The outer plate of a reversible gear pump closes the gear room, carries two gear shafts and houses a shuttle valve that shuts the tank off from whichever side delivers, at up to 210 bar. Its datum is the middle of the gear-side face: pressed bushes, 10 mm across and 8 mm long, sit at x = ±6.8 mm, a 4 mm wide oil slot runs along y to ±15 mm, M5 screws with 9.5 mm heads pass at (±12.5, ±13.5), and 3 mm dowels at (17.5, 6) and (-17.5, -6). The shuttle has two 6.6 mm cones facing each other, their 4 mm sealing circles 10 mm apart, and needs 1 mm of travel each way; an M5 strainer feeds it from the tank, where the cover stands in the oil and has only some 20 cm³ to spare, and 3,000 are wanted a year.

Ductile iron suits a plate that is ground flat against the gears and also has valve seats cut in it. I mill it from bar: bush seats and dowel holes from the gear side, shuttle seats from both edges.

The plate is 42 x 38 mm and 12 mm thick. Only a ridge 14 mm wide, round the shuttle, rises to 22 mm. Full height everywhere would take (42 - 14) × 38 × 10 = 10.6 cm³ from the oil. The ridge also clears the screw heads by 0.75 mm.

The shuttle's seats are the rims of a 4 mm hole, 8 mm apart, which gives the cones their 1 mm each way. Chambers of 7 mm bore lie outside them, each fed by a 3 mm port from the gear side and closed by an M8x1 plug. Beside that thread the ridge is 3 mm thick: 21 × 8 / (2 × 3) = 28 MPa on average. So thick a wall is stressed most at its bore: 21 × (7² + 4²) / (7² - 4²) = 41 MPa, where ductile iron yields at some 250.

Two grooves 0.8 mm deep free the oil trapped between meshing teeth. Behind each bush a 3 mm hole drains to the tank.

The part in FreeCAD (millimetres):

```python
"""Pump cover."""

import FreeCAD as App
import Part
from FreeCAD import Vector

PORT = 8
FINE = 1
M5_CLEAR = 5.5
PASSAGE_D = 3
TRAP_W, TRAP_DEPTH, TRAP_LAND = 2, 0.8, 2.3  # grooves that free the oil between meshing teeth
MODULE = 0.8
TEETH = 17
BUSH_D = 10
PUMP_W = 42
PUMP_H = 38
PUMP_CORNER = 5
COVER_T = 12
RIDGE_W, RIDGE_TOP, RIDGE_EDGE = 14, 22, 1  # the cover stands high only round the shuttle
PUMP_SCREWS = [(x, y) for x in (12.5, -12.5) for y in (13.5, -13.5)]
DOWELS = [(17.5, 6), (-17.5, -6)]
DOWEL_D = 3
BUSH_DEPTH, SHUTTLE_Z, SHUTTLE_HOLE, SHUTTLE_SEAT_Y, SHUTTLE_PORT_Y, SHUTTLE_TAP = 9, 13.5, 4, 4, 6.5, 9.5
INTAKE_THREAD = 5
INTAKE_PITCH = 0.8
INTAKE_TAP = 6.3
CENTRES = MODULE * TEETH
GEARS = [(CENTRES / 2, 0), (-CENTRES / 2, 0)]
TRAP_END = (TRAP_LAND + TRAP_W) / 2
Y = Vector(0, 1, 0)
Z = Vector(0, 0, 1)


def holes(shape, places, way, *steps):
    """Stepped holes, (diameter, depth) a step, in a face that looks that way."""
    for place in places:
        for d, depth in steps:
            shape = shape.cut(Part.makeCylinder(d / 2, depth, Vector(*place), way * -1))
    return shape


def trap(side):
    """A groove from the trap's end to the shuttle's port."""
    r = TRAP_W / 2
    near, far = side * TRAP_END, side * SHUTTLE_PORT_Y
    a, b = Vector(-r, near, 0), Vector(-r, far, 0)
    c, d = Vector(r, far, 0), Vector(r, near, 0)
    outline = Part.Wire([
        Part.LineSegment(a, b).toShape(),
        Part.Arc(b, Vector(0, far + side * r, 0), c).toShape(),
        Part.LineSegment(c, d).toShape(),
        Part.Arc(d, Vector(0, near - side * r, 0), a).toShape(),
    ])
    return Part.Face(outline).extrude(Z * TRAP_DEPTH)


cover = Part.makeBox(PUMP_W, PUMP_H, COVER_T, Vector(-PUMP_W / 2, -PUMP_H / 2, 0))
cover = cover.makeFillet(PUMP_CORNER, [e for e in cover.Edges if e.BoundBox.ZLength > COVER_T / 2])
ridge = Part.makeBox(RIDGE_W, PUMP_H, RIDGE_TOP, Vector(-RIDGE_W / 2, -PUMP_H / 2, 0))
ridge = ridge.makeChamfer(RIDGE_EDGE, [e for e in ridge.Edges if e.CenterOfMass.z > RIDGE_TOP - 0.01])
part = cover.fuse(ridge).removeSplitter()

part = holes(part, PUMP_SCREWS, Z * -1, (M5_CLEAR, COVER_T))
part = holes(part, DOWELS, Z * -1, (DOWEL_D, COVER_T))
part = holes(part, GEARS, Z * -1, (BUSH_D, BUSH_DEPTH), (PASSAGE_D, COVER_T + 1))
part = holes(part, [(0, 0, RIDGE_TOP)], Z, (INTAKE_THREAD, INTAKE_TAP), (INTAKE_THREAD - INTAKE_PITCH, RIDGE_TOP - SHUTTLE_Z))
for side in (1, -1):
    part = part.cut(trap(side))
for side in (1, -1):  # the shuttle's two seats
    part = holes(part, [(0, side * SHUTTLE_PORT_Y)], Z * -1, (PASSAGE_D, SHUTTLE_Z))
    part = holes(part, [(0, side * PUMP_H / 2, SHUTTLE_Z)], Y * side, (PORT, SHUTTLE_TAP), (PORT - FINE, PUMP_H / 2 - SHUTTLE_SEAT_Y))
part = holes(part, [(0, PUMP_H / 2, SHUTTLE_Z)], Y, (SHUTTLE_HOLE, PUMP_H))

result = part.removeSplitter()
Part.show(result)
```
